- A painting robot's iron base has a raised band that collects overspray. This part takes the paint instead, and the customer replaces it when it is caked.
- Band: 396 mm diameter. It is straight from 159.7 to 212.1 mm above the foot, and rounded off beyond.
- At the back a flat face interrupts the band. Up to 183 mm above the foot it is a pad 140 mm wide, which takes 20.7° either side of centre; above that it takes 18.3°. A box stands against that face.
- The base doesn't move and nothing rubs on the band.
- Solvent vapour, wet paint, wiping.
- Needed: 200 a year with new robots.

Something that is thrown away when dirty should be a plain strip. PET film resists the solvents and can be cut flat by laser, then rolled to the band's 198 mm radius.

At 0.5 mm thick it is firm enough to peel off in one piece. Wrapped round the band it is strained by only 0.5 / 396 = 0.13%, so it has little urge to spring open, and a self-adhesive back holds it.

PET charges when it is rubbed or peeled. Stuck to the earthed iron, so thin a film is safe to wipe, but a strip pulled free can spark and light solvent vapour. The instructions that go with it must say: change it only with the spraying stopped and the booth aired clear of vapour.

The strip is 52 mm high and sits from 160 to 212 mm above the foot. That keeps both edges on the straight part; on the rounded edges they would lift and let paint creep under.

It covers 310°. The 50° gap is centred on the flat, so each end stops 4.3°, or 15 mm, short of the pad.

The part in CadQuery (millimetres):

```python
"""Band wrap. Its lower edge, 160 mm above the foot, lies at z = 0. It starts on the x axis, so the middle of its gap is at -25 degrees; on the robot that is turned to the back."""

import cadquery as cq

BAND_R = 198
BAND_FROM = 158
BAND_TO = 215
FILM = 0.5
BAND_WRAP = (BAND_R, BAND_FROM + 2, BAND_TO - 3, 310)


def wrap(radius, low, high, arc):
    return (
        cq.Workplane("XZ")
        .moveTo(radius, 0)
        .rect(FILM, high - low, centered=False)
        .revolve(arc, (0, 0, 0), (0, 1, 0))
    )


result = wrap(*BAND_WRAP)
```
